- Turns a robot's column, and keeps it from lifting off the base. Heights count down from the underside of the base's bearing lip, whose bore is 62 mm.
- Above: the column's foot, with its flange face 0.1 down and a 40.9 mm spigot below that. It takes three 2.9 mm screws from below at (26, 0) and (−16, ±21). A 4.8 mm boss stands at (−25.5, 0).
- Driver: a 12-tooth pinion, module 0.5, at 38 mm centres, with its teeth 0.6 to 2.4 down.
- Below: a loose ring gear, top face 3.1 down, with a solid rim from 32.1 to 34.4 mm radius. It must not rise more than 0.5 mm.
- Fixed posts stand from 36.4 mm radius outward, and a turning collar on a neighbouring shaft from 36.0 mm.
- Turning torque up to 0.74 N m, tilting moment 0.5 N m.
- 1 a year.

The 38 mm centres give 140 teeth on a 35 mm pitch radius; the tips at 35.5 pass the posts and the collar. They are 1.8 mm wide like the pinion's. At 0.74 N m a tooth carries 21 N, or 21/(0.5 × 1.8 × 0.45) = 52 MPa. That is too near acetal's limit. 7075 aluminium takes it easily, and stays flat and light at this size.

A hub 68 mm across stands 0.5 mm above the teeth. It clamps to the column's foot and reaches 3 mm under the lip all round, with 0.1 of play, so it takes the tilting moment while it turns.

Underneath, a rib 0.4 mm high runs over the ring gear's solid rim, from 32.6 to 33.7 mm radius. It leaves the ring 0.3 mm to rise.

The 41 mm bore centres on the spigot, and a 5 mm hole passes the boss. The gear is turned from bar, turned round for its rib, drilled in a jig and hobbed.

The model, in CadQuery:

```python
"""Waist gear. With the column it holds the base's bearing lip between them. Its rib keeps the loose ring gear below from rising.
z counts up from the underside of the base; the lip's underside, from which the brief counts down, is at LIP_Z."""

from math import acos, cos, pi, radians, sin, tan
import cadquery as cq

LIP_Z = 48.5
M, SHOULDER_M, PRESSURE = 0.5, 0.6, 20
SHOULDER_WORM_R = 3.9
SECTOR = 72
DECK_TOP = 32.7
RING_OUTER = 140
RING_T = 1.8
RING_PITCH = 2.5
RING_TRACK = (32.6, 33.7)
RING_Z = [DECK_TOP + 0.9 + k * RING_PITCH for k in range(6)]  # the sixth level is the waist's own gear
WORM_X = -(SHOULDER_M * SECTOR / 2 + SHOULDER_WORM_R)
TURRET_SCREWS = [(26, 0), (-16, 21), (-16, -21)]
WAIST_HUB, WAIST_BORE, WAIST_TOP, BOSS_D = 68, 41, LIP_Z - 0.1, 5
KEEPER_H = 0.4  # the rib under the waist gear
BIG = (2.9, 2.3, 3.2, 6.2)


def polar(r, angle):
    return r * cos(angle), r * sin(angle)


def involute(angle):
    return tan(angle) - angle


def half_tooth(teeth, r, m=M, backlash=0.0):
    """Half the angle of a tooth at radius r."""
    base = m * teeth / 2 * cos(radians(PRESSURE))
    return (pi / 2 - backlash / m) / teeth + involute(radians(PRESSURE)) - involute(acos(min(1, base / r)))


def spur_outline(plane, teeth, m=M, backlash=0.06, above=1.0, below=1.25):
    """Involute teeth, above and below the pitch circle by so many modules."""
    r = m * teeth / 2
    tip, root = r + above * m, r - below * m
    middle = 0.6 * root + 0.4 * tip

    def at(k, radius, side):
        return polar(radius, 2 * pi * k / teeth + side * half_tooth(teeth, radius, m, backlash))

    outline = plane.moveTo(*at(0, root, -1))
    for k in range(teeth):
        if k > 0:
            outline = outline.lineTo(*at(k, root, -1))
        outline = (
            outline.threePointArc(at(k, middle, -1), at(k, tip, -1))
            .lineTo(*at(k, tip, 1))
            .threePointArc(at(k, middle, 1), at(k, root, 1))
        )
    return outline.close()


level = cq.Workplane("XY", origin=(0, 0, RING_Z[5]))
gear = spur_outline(level, RING_OUTER, backlash=0.12).extrude(RING_T)
hub = cq.Workplane("XY", origin=(0, 0, RING_Z[5])).circle(WAIST_HUB / 2).extrude(WAIST_TOP - RING_Z[5])
rib = (
    cq.Workplane("XY", origin=(0, 0, RING_Z[5] - KEEPER_H))
    .circle(RING_TRACK[1])
    .circle(RING_TRACK[0])
    .extrude(KEEPER_H)
)

result = (
    gear.union(hub)
    .union(rib)
    .faces(">Z")
    .workplane(origin=(0, 0, WAIST_TOP))
    .hole(WAIST_BORE)
    .pushPoints([(WORM_X, 0)])
    .hole(BOSS_D)
    .pushPoints(TURRET_SCREWS)
    .hole(BIG[2])
)
```
